- Measure everything down from the seam and along x from the middle of the case.
- The part closes the underside of a small steering servo over its motor and circuit board.
- At the seam it meets a 20 x 8.5 mm case, whose lip, 15.8 x 6.9 mm, hangs 0.6 mm into it.
- Motor: 6 mm across at x 6.1, tail 5.3 mm down, the last 0.6 mm a cap only 4.8 mm across; it must not back out of its press fit.
- Board: 10.8 x 6.8 mm, centred at x -2.4, underside 1.4 mm down; must not drop.
- Lead: three 0.7 mm wires side by side leave at the -x end. A tongue of the case, 3 mm wide, comes down to 5.45 mm there; the roof of its notch, at 5 mm, presses on them.
- Two M1 screws at (8.95, 3.2) and (-8.95, -3.2), heads 1.8 mm wide and 0.9 high, undersides 5.6 mm down.
- Nothing lower than 8.1 mm.
- Indoor dust, no water; 200,000 a year.

This is a plain box with four things to hold, moulded in PA6 with walls and floor of 0.7 mm and half a degree of draft. The floor's inner face lies 5.5 mm down, 0.2 mm behind the motor's tail, so the motor cannot work out of its seat.

Four ribs, 0.5 mm thick, end 0.1 mm behind the board and reach 0.5 mm under its long edges. The lead's slot is 3.1 mm wide and open to the rim. The tongue can slide down it as the cover goes on, and the mould needs no slide. The wires are pinched against the floor.

Solid posts in two corners carry 1.15 mm screw holes. The heads sit in notches 0.6 mm deep, and the floor steps up by as much over them to keep its thickness. The heads stand 0.3 mm out of the base, 6.5 mm below the seam, well inside the limit.

The model, in FreeCAD:

```python
"""Bottom cover, drawn upright: z runs up from its base, and the seam lies at z = 6.2."""

import math

import FreeCAD as App
import Part
from FreeCAD import Vector

CASE_L = 20
CASE_T = 8.5
CORNER_R = 0.5
EDGE_R = 0.4
LOWER_SEAM = 6.2
WALL = 0.7
DRAFT = 0.5
INNER_R = 0.25
FLOOR_R = 0.18  # where floors and ceilings meet the walls
PLAY = 0.1  # behind the board
EDGE_BREAK = 0.05  # at holes with thin walls
LIP_H = 0.6
RIB_T = 0.5
SCREW_INSET = 1.05
SCREW_CLEAR = 1.15
NOTCH_H = 0.6
NOTCH_WALL = 0.6
POST_R = 0.95
SCREW_CORNERS = [(1, 1), (-1, -1)]
BOARD_W = 6.8
BOARD_T = 0.8
BOARD_X = -2.4
BOARD_Z = LOWER_SEAM - LIP_H - BOARD_T
BOARD_LEDGE = 0.5  # rim over the ribs
BOARD_RIB_PITCH = 7
WIRE_D = 0.7
LEAD_SLOT_W = 3 * WIRE_D + 2 * RIB_T


def draft_over(height):
    return height * math.tan(math.radians(DRAFT))


def edges_at(shape, z):
    return [e for e in shape.Edges if abs(e.CenterOfMass.z - z) < 0.005]


def at_corners(corners, inset=SCREW_INSET):
    return [(sx * (CASE_L / 2 - inset), sy * (CASE_T / 2 - inset)) for sx, sy in corners]


def outline(corners, z):
    """A closed wire at height z with right-angled corners, each given as (x, y, radius)."""
    points = [Vector(x, y, z) for x, y, radius in corners]
    bends = []
    for i, (x, y, radius) in enumerate(corners):
        back = (points[i - 1] - points[i]).normalize()
        ahead = (points[(i + 1) % len(points)] - points[i]).normalize()
        middle = points[i] + (back + ahead) * (radius * (1 - math.sqrt(0.5)))
        bends.append((points[i] + back * radius, middle, points[i] + ahead * radius))
    edges = []
    for i, (start, middle, end) in enumerate(bends):
        edges.append(Part.LineSegment(bends[i - 1][2], start).toShape())
        if corners[i][2] > 0:
            edges.append(Part.Arc(start, middle, end).toShape())
    return Part.Wire(edges)


def rectangle(x, y, length, width, z, radius=0):
    """A rectangle centred on (x, y)."""
    dx, dy = length / 2, width / 2
    return outline([(x + dx, y - dy, radius), (x + dx, y + dy, radius), (x - dx, y + dy, radius), (x - dx, y - dy, radius)], z)


def case_outline(z, inset=0):
    return rectangle(0, 0, CASE_L - 2 * inset, CASE_T - 2 * inset, z, CORNER_R - inset)


def corner_posts(corners, z, height, grown=0):
    side = 2 * (SCREW_INSET + POST_R + grown)
    return [
        Part.Face(rectangle(x, y, side, side, z, POST_R + grown)).extrude(Vector(0, 0, height))
        for x, y in at_corners(corners, 0)
    ]


def room_outline(z, inset=0):
    """The inside of the cover, with a post in each of the screw corners."""
    wall_x, wall_y = CASE_L / 2 - WALL - inset, CASE_T / 2 - WALL - inset
    post_x = CASE_L / 2 - SCREW_INSET - POST_R - inset
    post_y = CASE_T / 2 - SCREW_INSET - POST_R - inset
    radius = INNER_R - inset
    half = [
        (wall_x, -wall_y, radius),
        (wall_x, post_y, radius),
        (post_x, post_y, POST_R + inset),
        (post_x, wall_y, radius),
    ]
    return outline(half + [(-x, -y, r) for x, y, r in half], z)


def bore(diameter, mouth, floor, lead_in):
    """A round hole on the z axis from its chamfered mouth down to its floor."""
    hole = Part.makeCylinder(diameter / 2, mouth - floor, Vector(0, 0, floor))
    chamfer = Part.makeCone(diameter / 2, diameter / 2 + lead_in, lead_in, Vector(0, 0, mouth - lead_in))
    return hole.fuse(chamfer)


cover = Part.makeLoft([case_outline(LOWER_SEAM), case_outline(0, draft_over(LOWER_SEAM))], True, True)
cover = cover.makeFillet(EDGE_R, edges_at(cover, 0))
room = Part.makeLoft([room_outline(LOWER_SEAM), room_outline(WALL, draft_over(LOWER_SEAM - WALL))], True, True)
room = room.makeFillet(FLOOR_R, edges_at(room, WALL))
cover = cover.cut(room)

# the floor steps up over the notches of the screw heads
step = Part.Face(rectangle(0, 0, CASE_L - WALL, CASE_T - WALL, WALL, INNER_R)).extrude(Vector(0, 0, NOTCH_H))
for post in corner_posts(SCREW_CORNERS, WALL, NOTCH_H, NOTCH_WALL):
    cover = cover.fuse(step.common(post))
cover = cover.removeSplitter()
for notch in corner_posts(SCREW_CORNERS, 0, NOTCH_H):
    cover = cover.cut(notch)
for x, y in at_corners(SCREW_CORNERS):
    cover = cover.cut(bore(SCREW_CLEAR, LOWER_SEAM, 0, EDGE_BREAK).translated(Vector(x, y, 0)))

# ribs behind the board
inner, outer = BOARD_W / 2 - BOARD_LEDGE, CASE_T / 2 - WALL / 2
rib_top = BOARD_Z - PLAY
spread = 2 * draft_over(rib_top - WALL)
for x in (BOARD_X - BOARD_RIB_PITCH / 2, BOARD_X + BOARD_RIB_PITCH / 2):
    for y in (-(inner + outer) / 2, (inner + outer) / 2):
        rib = Part.makeLoft([
            rectangle(x, y, RIB_T + spread, outer - inner + spread, WALL),
            rectangle(x, y, RIB_T, outer - inner, rib_top),
        ], True, True)
        cover = cover.fuse(rib)
cover = cover.removeSplitter()

# slot for the lead, open to the rim
spread = 2 * draft_over(LOWER_SEAM)
slot = Part.makeLoft([
    rectangle(-CASE_L / 2, 0, 3 * WALL, LEAD_SLOT_W, WALL),
    rectangle(-CASE_L / 2, 0, 3 * WALL + spread, LEAD_SLOT_W + spread, WALL + LOWER_SEAM),
], True, True)
cover = cover.cut(slot)

result = cover.removeSplitter()
Part.show(result)
```
